A mower's front caster swivels on an upright 8 mm stem, and this part guides the stem in the frame. Take the frame's top face as zero.

The frame has a 27.3 mm hole and three 2.3 mm pilot holes on a 35.5 mm circle, the first at 60 degrees. A 43 mm cap lies on top, fixed by the same screws; its hollow is 19 mm across.

Two flanged plastic bushes are chosen: 8 mm bore, 10 mm outside, 7.5 mm long, with a 15 x 1 mm flange. Under load the stem's 12 mm collar bears on the lower flange at −27 mm. A 12 mm clip on the stem then has its underside at +4.2 mm. When the mower is lifted, the stem must fall 8 mm and stop.

A bump brings 100 N up the wheel, 29 mm off the stem's axis. Outdoors, with dust; two a year.

The 8 mm fall sets the inside. The clip has to land on the upper bush's flange at −3.8 mm, so that bush sits at −4.8 mm, at the bottom of a 17 mm well that the 12 mm clip can drop into. The lower bush's flange bears on the bottom end at −26 mm. That makes the housing 30 mm long with its 4 mm flange.

Acetal bar suits it: it doesn't rust, and one reamed 10 mm bore takes both bushes in line. Body and bore are cut in one chucking.

The bushes' middles are 15.7 mm apart. The bump's 100 N x 29 mm gives 185 N on each, or 185 / (8 x 7.5) = 3.1 MPa, which a plain plastic bush carries.

A 27 mm body fits the frame's hole. The 43 mm flange matches the cap, and its three clearance holes let the cap's screws hold both.

The model, in build123d:

```python
"""Swivel housing. z = 0 is its bottom end, 26 mm below the frame's top face."""

import math
from build123d import *

ADD, CUT = Mode.ADD, Mode.SUBTRACT
ON = (Align.CENTER, Align.CENTER, Align.MIN)
UP = (0, 0, 1)
DOWN = (0, 0, -1)
M3_CLEAR = 3.4
BUSH_D = 10
BUSH_T = 1
DROP = 8
PIN_SPAN = 31
END_PLAY = 0.2
SWIVEL_D, SWIVEL_L, SWIVEL_FLANGE, SWIVEL_FLANGE_T, SWIVEL_PCD = 27, PIN_SPAN - BUSH_T, 43, 4, 35.5


def at(point, way=UP, x=None):
    """A place whose z points that way."""
    return Location(Plane(point, x_dir=x, z_dir=way))


def rods(points, way, d, length, mode=ADD):
    """Cylinders that start at the points and run that way."""
    with Locations(*[at(p, way) for p in points]):
        Cylinder(d / 2, length, align=ON, mode=mode)


def holes(points, way, d, length):
    rods(points, way, d, length, CUT)


def outline(points, plane=Plane.XY, radius=0):
    """A polygon on a plane, with its corners rounded."""
    with BuildSketch(plane) as sketch:
        Polygon(*points, align=None)
        if radius:
            fillet(sketch.vertices(), radius)
    return sketch.sketch


def spin(profile, mode=ADD):
    """Revolves (radius, z) points about z."""
    revolve(outline(profile, Plane.XZ), Axis.Z, mode=mode)


def ring(pcd, count, z=0, start=45):
    return [(pcd / 2 * math.cos(a), pcd / 2 * math.sin(a), z) for a in (math.radians(start + k * 360 / count) for k in range(count))]


SWIVEL_WELL, BUSH_SEAT = 17, SWIVEL_L + END_PLAY - DROP - BUSH_T  # the clip drops in the well until it lands on the upper bush
SWIVEL_OUTSIDE = [
    (SWIVEL_D / 2 - 0.5, 0), (SWIVEL_D / 2, 0.5), (SWIVEL_D / 2, SWIVEL_L - SWIVEL_FLANGE_T), (SWIVEL_FLANGE / 2, SWIVEL_L - SWIVEL_FLANGE_T),
    (SWIVEL_FLANGE / 2, SWIVEL_L - 0.5), (SWIVEL_FLANGE / 2 - 0.5, SWIVEL_L),
]
SWIVEL_INSIDE = [(BUSH_D / 2, 0), (BUSH_D / 2, BUSH_SEAT), (SWIVEL_WELL / 2, BUSH_SEAT), (SWIVEL_WELL / 2, SWIVEL_L - 0.5), (SWIVEL_WELL / 2 + 0.5, SWIVEL_L)]

with BuildPart() as housing:
    spin(SWIVEL_OUTSIDE + SWIVEL_INSIDE[::-1])
    holes(ring(SWIVEL_PCD, 3, SWIVEL_L, 60), DOWN, M3_CLEAR, SWIVEL_FLANGE_T)

result = housing.part
```
